Near the tip of a swinging spray lance, this part joins the carrying tube, the water pipe and the block that holds the nozzle. All positions count from the tube's axis.

- Carrying tube: 21.3 mm, stainless, passes through and runs on beyond.
- Water pipe: 10 mm, stainless, parallel to the tube and 32 mm below it. It ends here.
- Nozzle block: seals against this part's outer face round the pipe's mouth, with an O-ring of 12 mm bore and 2 mm cord in a 16 mm recess. Two M5 screws, 14 mm above and below the pipe's axis, reach 5 mm past the block. Its top edge lies 12 mm below the tube's axis.
- Water at 80 bar; jet reaction 25 N.
- Outdoors in detergent spray.
- 20 a year.

Water pressure loads this part far more than the jet. Over the 16 mm recess, 8 MPa pushes the block off with 1610 N, or about 805 N per screw.

A flat plate, 6 mm thick, gives the screws their full 5 mm of thread. It is stainless 304, like tube and pipe, since it is welded to both.

Three things lie in a line, so the outline is a slot shape, 32 mm wide and 72 mm long. That leaves 5 mm of metal round the tube.

The tube's hole is 21.6 mm and the pipe's 10.3 mm, just enough to slide on before welding. The pipe's hole is smaller than the O-ring's 12 mm bore, so the ring lies on flat plate. The face there must stay free of weld. So must the outer face round the tube: the block's edge lies only 1.35 mm from the tube, and a 3 mm fillet would hold the block off the plate. Tube and pipe are both welded on the inner face.

The blank and both large holes are laser-cut. The two M5 holes, 18 and 46 mm below the tube's axis, are drilled and tapped in a jig.

CAD program (build123d, mm):

```python
"""Tip lug. The pipe is welded into it; the swivel block seals on its face with an O-ring."""

from collections import namedtuple
from build123d import *

Z = Vector(0, 0, 1)
Thread = namedtuple("Thread", "d pitch core")
Drilling = namedtuple("Drilling", "at way d depth thread length finish", defaults=(None, 0, None))
M5 = Thread(5, 0.8, 4.2)


def tapped(at, way, thread, length, depth=None):
    """A tapped hole; its core runs four pitches past the thread unless a depth is given."""
    return Drilling(Vector(at), way, thread.core, depth or length + 4 * thread.pitch, thread, length)


LANCE_D = 21.3
PIPE_D = 10
PIPE_OFFSET = 32
TIP_LUG_T = 6
SWIVEL_SCREW = 14
TIP_LUG_HOLES = [tapped((0, -PIPE_OFFSET + s * SWIVEL_SCREW, TIP_LUG_T), -Z, M5, TIP_LUG_T) for s in (-1, 1)]


def chamfered(points):
    """The corners (r, z) of a profile; a third number chamfers that corner."""
    out = []
    for before, point, after in zip([points[-1], *points], points, [*points[1:], points[0]]):
        here = Vector(point[:2])
        out += [here + (Vector(p[:2]) - here).normalized() * point[2] for p in (before, after)] if len(point) > 2 else [here]
    return [(p.X, p.Y) for p in out]


def turn(points, plane=Plane.XZ, mode=Mode.ADD):
    """Revolves a half profile about the plane's y direction."""
    with BuildSketch(plane) as profile:
        Polygon(*chamfered(points), align=None)
    revolve(profile.sketch, Axis(plane.origin, plane.y_dir), mode=mode)


def drill(holes):
    """Holes as a 118 degree drill leaves them, its tip at their depth; threads stand at their major diameter."""
    for hole in holes:
        r, kind = hole.d / 2, hole.finish[0] if hole.finish else None
        wide = hole.thread.d / 2 if hole.thread else hole.finish[1] / 2 if kind else r
        mouth = [(wide, -1), (wide, 0), (r, wide - r)] if kind == "countersink" else [(wide, -1), (wide, hole.length), (r, hole.length)] if wide > r else [(r, -1)]
        side = Plane(hole.at, z_dir=hole.way).x_dir
        turn([(0, -1), *mouth, (r, hole.depth - 0.6 * r), (0, hole.depth)], Plane(hole.at, side, side.cross(hole.way)), Mode.SUBTRACT)


with BuildPart() as part:
    with BuildSketch():
        with Locations((0, -20)):
            SlotCenterToCenter(40, 32, rotation=90)
        Circle(LANCE_D / 2 + 0.15, mode=Mode.SUBTRACT)
        with Locations((0, -PIPE_OFFSET)):
            Circle(PIPE_D / 2 + 0.15, mode=Mode.SUBTRACT)
    extrude(amount=TIP_LUG_T)
    drill(TIP_LUG_HOLES)

result = part.part
```
